A camera's flash hood springs up when the user presses a key. This part is both the key and the catch. We need 60,000 a year.

Datum: the centre of the foot of a downward boss, 3.9 mm across with a 1.45 mm pilot hole for a countersunk 1.7 x 5 screw, whose head is 3.2 across. Seen from the front, x is to the right, y to the rear and z up. Sizes in mm.

- The finger presses at x -19.6, y -6.2, through a 4.7 hole. The key's top stands at z 3.9.
- The hood ends in a sheet 0.8 thick. The edge to catch is at x -3.35, y -6.2, faces -x and lies in a notch 4.8 wide. The sheet's upper face is at z 8.0 there and rises 5° to the rear.
- The way up to it is an opening 4.8 (x) by 3.6 (y), centred on x -4.7, y -6.2.
- The hood pulls up with 1 N.
- Release within 4 N and 1.5 mm of finger travel. It returns by itself, and catches when the hood is pushed shut.

Key, spring and hook can be one acetal moulding, because acetal bends many times without setting. A strip 6.6 mm wide and 1.3 mm thick runs from the screw and is free for 9 mm. An arm at its end carries the key on one side and the hook on the other. A 1.2 mm rib stiffens the arm, so that only the strip bends.

Pressing the key tilts the arm, and the hook, nearly 9 mm above the strip, swings back from the sheet. It overlaps the edge by 0.6 mm, so it lets go at about 4°. That takes about 2 N and 1 mm at the key, with 2 x 17 / 1.86 = 18 MPa at the strip's root.

The hook's top slopes, so the closing hood pushes it aside. Nothing lies under its barb, and the key is hollow from below, so the mould opens straight without slides.

The part in CadQuery (millimetres):

```python
"""Flash latch. The flash key rocks on a springy strip beside it, and draws its hook out of the hood's cover.

Drawn in the camera's frame: the brief's datum lies at (-12.4, 12.7, 81.5), and the axes point the same way."""

from math import atan, degrees
import cadquery as cq

DRAFT = 0.01
HOOD_PIVOT = (0, 20.5, 91.7)
HOOD_COVER_T = 0.8
HOOK_X = -16
HOOK_Z = (80.2, 81.5)
HOOK_SCREW = (-12.4, 12.7)
HOOK_FLEX = (-15, -24)
HOOK_W = 6.6
FLASH_KEY = (-32, 85.4)
KEY_D = 4.2
TOP_KEY_Y = 6.5
HOOD_FLOOR = cq.Location(HOOD_PIVOT, (5, 0, 0)) * cq.Location((0, 0, -1.8))  # the underside of the hood's sheet


def slab(x0, x1, y0, y1, z0, z1):
    return cq.Workplane("XY", origin=(x0, y0, z0)).box(x1 - x0, y1 - y0, z1 - z0, centered=False)


def turned(at, profile):
    """A round part about the upright axis at (x, y), from its (radius, z) corners."""
    return cq.Workplane("XZ", origin=(*at, 0)).polyline(profile).close().revolve(360, (0, 0, 0), (0, 1, 0))


HOOK_LEDGE = (HOOD_FLOOR * cq.Location((0, TOP_KEY_Y + 1.5 - HOOD_PIVOT[1], HOOD_COVER_T))).toTuple()[0][2] + 0.02

(z0, z1), (x, top), knee = HOOK_Z, FLASH_KEY, HOOK_FLEX[1]

# The hook, its sides drafted
hook = (
    cq.Workplane("XZ", origin=(0, TOP_KEY_Y, 0))
    .polyline(
        [(HOOK_X - 1.7, z0), (HOOK_X - 0.1, z0)]
        + [(HOOK_X + u, HOOK_LEDGE + v) for u, v in ((0, 0), (0.85, 0), (0.85, 0.15), (0, 1.3), (-1.5, 1.3))]
    )
    .close()
    .extrude(2, both=True)
)
hook = hook.intersect(
    cq.Workplane("XY", origin=(HOOK_X, TOP_KEY_Y, z0))
    .rect(10, 3)
    .extrude(HOOK_LEDGE + 2 - z0, taper=degrees(atan(DRAFT)))
)

# The springy strip and the key's arm, joined at the knee
y0, y1 = HOOK_SCREW[1] - HOOK_W / 2, HOOK_SCREW[1] + HOOK_W / 2
p = (
    slab(knee - 2, HOOK_SCREW[0] + 2.3, y0, y1, z0, z1)
    .union(slab(knee - 2, knee, TOP_KEY_Y, y1, z0, z1 + 1.2))
    .union(slab(x, HOOK_X - 1, TOP_KEY_Y - 1.5, TOP_KEY_Y + 1.5, z0, z1))
    .union(slab(x + 4.5, HOOK_X - 1, TOP_KEY_Y - 1.5, TOP_KEY_Y + 1.5, z1, z1 + 1.2))
)

# The screw's hole, countersunk from below
p = p.cut(
    turned(
        HOOK_SCREW,
        [(0, z0 - 1), (3.3 / 2, z0 - 1), (3.3 / 2, z0 + 0.1), (1.9 / 2, z0 + 0.8), (1.9 / 2, z1 + 1), (0, z1 + 1)],
    )
)

# The key, hollow from below
key_r, rim_r, bore_r = KEY_D / 2, (KEY_D - 0.1) / 2, 1.8 / 2
p = p.union(
    turned(
        (x, TOP_KEY_Y),
        [
            (0, z0),
            (key_r, z0),
            (key_r - DRAFT * (top - 0.3 - z0), top - 0.3),
            (rim_r, top - 0.3),
            (rim_r - 1.2 * 0.3, top),
            (0, top),
        ],
    )
)
p = p.cut(
    turned(
        (x, TOP_KEY_Y),
        [(0, z0), (bore_r, z0), (bore_r - 2 * DRAFT * (top - 1.4 - z0), top - 1.4), (0, top - 1.4)],
    )
)

result = p.union(hook)
```
